Background: a door closer works through a folding arm, and this is the half fixed to the closer's spindle. The other half, the forearm, swings above it on an elbow pin.

Requirements, with heights from the arm's seat on the spindle:

- The spindle ends in a 9 mm square, 5.7 mm long. An M6 screw holds the arm down through an 18 mm washer.
- The elbow pin's axis is 283 mm from the spindle's. The pin's shoulder stands at a height of 23.5 mm, and its 6 mm tail passes down through the arm.
- When the door is forced shut, the spindle takes 36 N m. The forearm then pushes with up to 610 N, nearly along the arm, at a height of 34.3 mm.
- The arm is in plain view and within reach of hands.
- Output is 200,000 a year.

The elbow has to stand well above the spindle's seat, so a flat bar is cranked up by 17.5 mm; its own 6 mm thickness makes up the 23.5. The crank is at 50 degrees, with 7.5 mm inner bends. Its first bend begins 9 mm from the spindle's axis, just where the washer ends.

The bar is 21 x 6 mm. Edgewise, 36 N m gives 82 MPa. Flatwise, 610 N acting 31 mm above the middle of the hub adds about 150. Together that is some 230 MPa, against 235 for S235. In that steel the margin would be thin, and the section through the square hole is weaker still. Only 11.9 mm of the width is left there, and the same loads give 267 MPa flatwise and 89 edgewise, some 356 together. In S235 the arm would yield at the hole, by about half over. So the steel is S460MC, with a yield of 460 MPa, in the same 6 mm. That is about 1.3 times the stress at the hole, and the steel takes the 7.5 mm bends. The arm still wants a proof test.

The S460MC strip is stamped and cranked in one die. The square is then broached to 9.1 mm, and a 6.1 mm hole takes the pin's tail. Cut edges are brushed before painting, because people touch them.

CAD program (CadQuery, mm):

```python
"""Main arm. The spindle's axis is z, and the hub lies on z = 0."""

from math import radians, sqrt, tan
import cadquery as cq

ARM_L = 283
ARM_W = 21
ARM_T = 6  # S460MC strip; S235 would yield at the square hole
ARM_END = 10.5
ARM_END_R = 15
CRANK_AT, CRANK_RISE, CRANK_ANGLE, CRANK_R = 30, 17.5, 50, 7.5
ARM_SQUARE = 9.1
TAIL_HOLE = 6.1

foot, rise = CRANK_AT - CRANK_RISE / tan(radians(CRANK_ANGLE)), ARM_T * tan(radians(CRANK_ANGLE / 2))
top = CRANK_RISE + ARM_T

# The cranked strip, seen from the side
arm = (
    cq.Workplane("XZ")
    .polyline([
        (-ARM_W, 0), (foot, 0), (CRANK_AT, CRANK_RISE), (ARM_L + ARM_W, CRANK_RISE), (ARM_L + ARM_W, top),
        (CRANK_AT - rise, top), (foot - rise, ARM_T), (-ARM_W, ARM_T),
    ])
    .close()
    .extrude(ARM_END_R, both=True)
)
for x, z, r in (
    (foot, 0, CRANK_R + ARM_T),
    (foot - rise, ARM_T, CRANK_R),
    (CRANK_AT, CRANK_RISE, CRANK_R),
    (CRANK_AT - rise, top, CRANK_R + ARM_T),
):
    arm = arm.edges("|Y").edges(cq.selectors.NearestToPointSelector((x, 0, z))).fillet(r)

# The outline from above: a round hub and a shallow arc at the tail
end_x = ARM_L + ARM_END - ARM_END_R + sqrt(ARM_END_R**2 - (ARM_W / 2) ** 2)
outline = (
    cq.Workplane("XY")
    .moveTo(0, -ARM_W / 2)
    .lineTo(end_x, -ARM_W / 2)
    .threePointArc((ARM_L + ARM_END, 0), (end_x, ARM_W / 2))
    .lineTo(0, ARM_W / 2)
    .threePointArc((-ARM_W / 2, 0), (0, -ARM_W / 2))
    .close()
    .extrude(top)
)

# The spindle's square and the tail hole
holes = (
    cq.Workplane("XY")
    .rect(ARM_SQUARE, ARM_SQUARE)
    .moveTo(ARM_L, 0)
    .circle(TAIL_HOLE / 2)
    .extrude(top)
)

result = arm.intersect(outline).cut(holes)
```
